- First reduction wheel in a servo's gear train, turning at up to 3,700 rpm.
- Motor pinion: stainless steel, 11 teeth, module 0.3, 20°, shift +0.4; centres 8.4 mm, ratio 4.09:1.
- It sits on the end of a hardened steel pinion shaft with ten short teeth, Ø3.25 mm over their tips. A step on that shaft, the datum, stops the wheel.
- The neighbouring wheel ends 0.4 mm before the step. The rim of the shaft's bush begins 1.85 mm behind it.
- Torque at stall: 0.11 N·m, or 16 N at the teeth.
- Greased, in a dry room; 600 needed each year.

Sixteen newtons is little for a gear, so this one is left unhardened; its flanks at stall are still to be tested. Free-cutting brass runs well against the stainless motor pinion and is quickly turned, reamed and hobbed.

The ratio gives 45 teeth of module 0.3, with a shift of -0.4 to keep the 8.4 mm centres. The face is 1.55 mm wide, which leaves 0.3 mm to the bush's rim.

Being soft also solves the fastening. The bore is plain and round, Ø3.2, so the shaft's ten hard teeth at Ø3.25 bite 0.025 mm into it all round, as a knurl does. At stall each tooth passes about 7 N. This saves a broach and an adhesive. A chamfer of 0.15 mm at the step's side leads the teeth in and keeps the wheel's face flat against the step.

The model, in build123d:

```python
"""First wheel."""

import math
from typing import NamedTuple
from build123d import *

class Teeth(NamedTuple):
    """Involute teeth with a pressure angle of 20 degrees; topped is taken off the tip diameter, thinned off the tooth beyond the usual backlash; turn is the first tooth's angle from +x."""

    module: float
    count: int
    shift: float
    topped: float = 0
    thinned: float = 0
    turn: float = 0

    @property
    def pitch_d(self):
        return self.module * self.count

    @property
    def tip_d(self):
        return self.module * (self.count + 2 + 2 * self.shift) - self.topped

    @property
    def root_d(self):
        return self.module * (self.count - 2.5 + 2 * self.shift)


class Arbor(NamedTuple):
    """A pinion cut on its own shaft. Its teeth run from start to end; one end of them is ground down to stub_d, as a seat for the wheel."""

    teeth: Teeth
    start: float
    end: float
    wheel_z: float
    wheel_width: float
    stub_d: float
    waist_d: float

    @property
    def stub(self):
        """The stub teeth run from the step that stops the wheel to the nearer end of the teeth."""
        wheel_end = self.wheel_z + self.wheel_width
        return (self.start, wheel_end) if self.wheel_z - self.start < self.end - wheel_end else (self.wheel_z, self.end)


def polar(radius, degrees, centre=(0, 0)):
    return centre[0] + radius * math.cos(math.radians(degrees)), centre[1] + radius * math.sin(math.radians(degrees))


PRESSURE_ANGLE, BACKLASH, SHIFT, SHIFT_2 = 20, 0.015, 0.4, 0.45  # each gear is thinned by BACKLASH; the output has 0.5 degrees of play
WHEEL_1_TEETH = Teeth(0.3, 45, -SHIFT)
PINION_1_TEETH = Teeth(0.3, 10, SHIFT_2, 0.08)
WHEEL_1_WIDTH = 1.55
STEP_Z = 15.4
LEDGE_Z = 25
BUSH_RIM = 0.3
END_PLAY = 0.05
EDGE_BREAK = 0.15
STAND_OFF = 0.25  # the first and second pinions stand proud of their wheels, whose teeth pass over the next bush's rim
GEAR_2_Z = STEP_Z + BUSH_RIM + END_PLAY
THRUST_Z = LEDGE_Z - BUSH_RIM - END_PLAY
ARBOR_1 = Arbor(PINION_1_TEETH, GEAR_2_Z, THRUST_Z, THRUST_Z - STAND_OFF - WHEEL_1_WIDTH, WHEEL_1_WIDTH, 3.25, 0)
WHEEL_1_BORE = 3.2
STUB_BOND_PLAY = 0.03  # only for the train's second and third wheels, which are broached for their stub teeth, hardened and bonded
UP = (Align.CENTER, Align.CENTER, Align.MIN)


def half_tooth(teeth, d, thinner):
    """Half the angle that a tooth fills on the diameter d."""
    pressure = math.radians(PRESSURE_ANGLE)
    roll = math.acos(min(1, teeth.pitch_d * math.cos(pressure) / d))
    thick = teeth.module * (math.pi / 2 + 2 * teeth.shift * math.tan(pressure)) - thinner
    return math.degrees(thick / teeth.pitch_d + math.tan(pressure) - pressure - math.tan(roll) + roll)


def toothed(teeth, tip_d=None, root_d=None, thinner=BACKLASH):
    """The outline of a gear."""
    tip_d, root_d, pitch = tip_d or teeth.tip_d, root_d or teeth.root_d, 360 / teeth.count
    flank = [(d / 2, half_tooth(teeth, d, thinner + teeth.thinned)) for d in (root_d + (tip_d - root_d) * k / 4 for k in range(5))]
    (root_r, root_half), (tip_r, tip_half) = flank[0], flank[-1]
    with BuildSketch() as outline:
        with BuildLine():
            for middle in (teeth.turn + k * pitch for k in range(teeth.count)):
                Spline([polar(r, middle - half) for r, half in flank])
                CenterArc((0, 0), tip_r, middle - tip_half, 2 * tip_half)
                Spline([polar(r, middle + half) for r, half in reversed(flank)])
                CenterArc((0, 0), root_r, middle + root_half, pitch - 2 * root_half)
        make_face()
    return outline.sketch


def broached(arbor, bore):
    """The outline of the hole for a pinion's stub teeth."""
    return toothed(arbor.teeth, arbor.stub_d + STUB_BOND_PLAY, bore, BACKLASH - STUB_BOND_PLAY)


teeth = WHEEL_1_TEETH
arbor = ARBOR_1
bore = WHEEL_1_BORE
round_bore = True

with BuildPart() as gear:
    extrude(toothed(teeth), amount=arbor.wheel_width)
    if round_bore:
        Hole(bore / 2)
    else:
        extrude(broached(arbor, bore), amount=arbor.wheel_width, mode=Mode.SUBTRACT)
    Cone(bore / 2 + EDGE_BREAK, bore / 2 - EDGE_BREAK, 2 * EDGE_BREAK, align=UP, mode=Mode.SUBTRACT)

result = gear.part
```
